Two of these rings carry the clamping force along a ball screw's shaft, one on each side of the thrust bearings. Both places should take the same part.

- Shaft: 8 mm, ground. The ring slides on by hand.
- Each place is 3 mm long.
- First place: between the screw's shoulder, 9.6 across, and a bearing inner ring, 12.9 across with 0.15 mm edges.
- Second place: between the other inner ring and a locknut with an 8.6 mm countersink.
- Both turn inside fixed bores of 12.5. The gap should be small, to hold the bearings' grease.
- Clamping force 1,875 N, plus 540 N of thrust.
- Faces parallel enough not to tilt a precision bearing.
- Needed: 3,000 a year.

The shoulder on the screw is only 0.8 mm wide, too narrow to seat a bearing squarely. This ring spreads the force to 11.5 mm across. That stays inside the inner ring's 12.9 mm and leaves 0.5 mm to the fixed bores, close enough to hold back grease.

The narrowest contact is at the shoulder, between the ring's own lead-in at 8.6 and 9.6 mm: about 14 mm². With clamping and thrust together it sees 2,415 / 14 = 172 MPa, which C45 takes unhardened.

The bore is 8.02, so it slides on by hand. So short a ring can still lean on the shaft until the nut presses it flat: its faces, not its bore, set it square. The ring is turned and parted from bar, and both faces are ground, since any error between them would bend the shaft when the nut is tightened.

The model, in CadQuery:

```python
"""Spacer."""

import cadquery as cq

LEAD_IN = 0.3
FIXED_BORE = 8
SPACER_D, SPACER_L, SPACER_SLIP = 11.5, 3, 0.02

spacer = (
    cq.Workplane("XY")
    .circle(SPACER_D / 2)
    .circle((FIXED_BORE + SPACER_SLIP) / 2)
    .extrude(SPACER_L)
    .faces(">Z")
    .edges(cq.selectors.RadiusNthSelector(0))
    .chamfer(LEAD_IN)
)

result = spacer
```
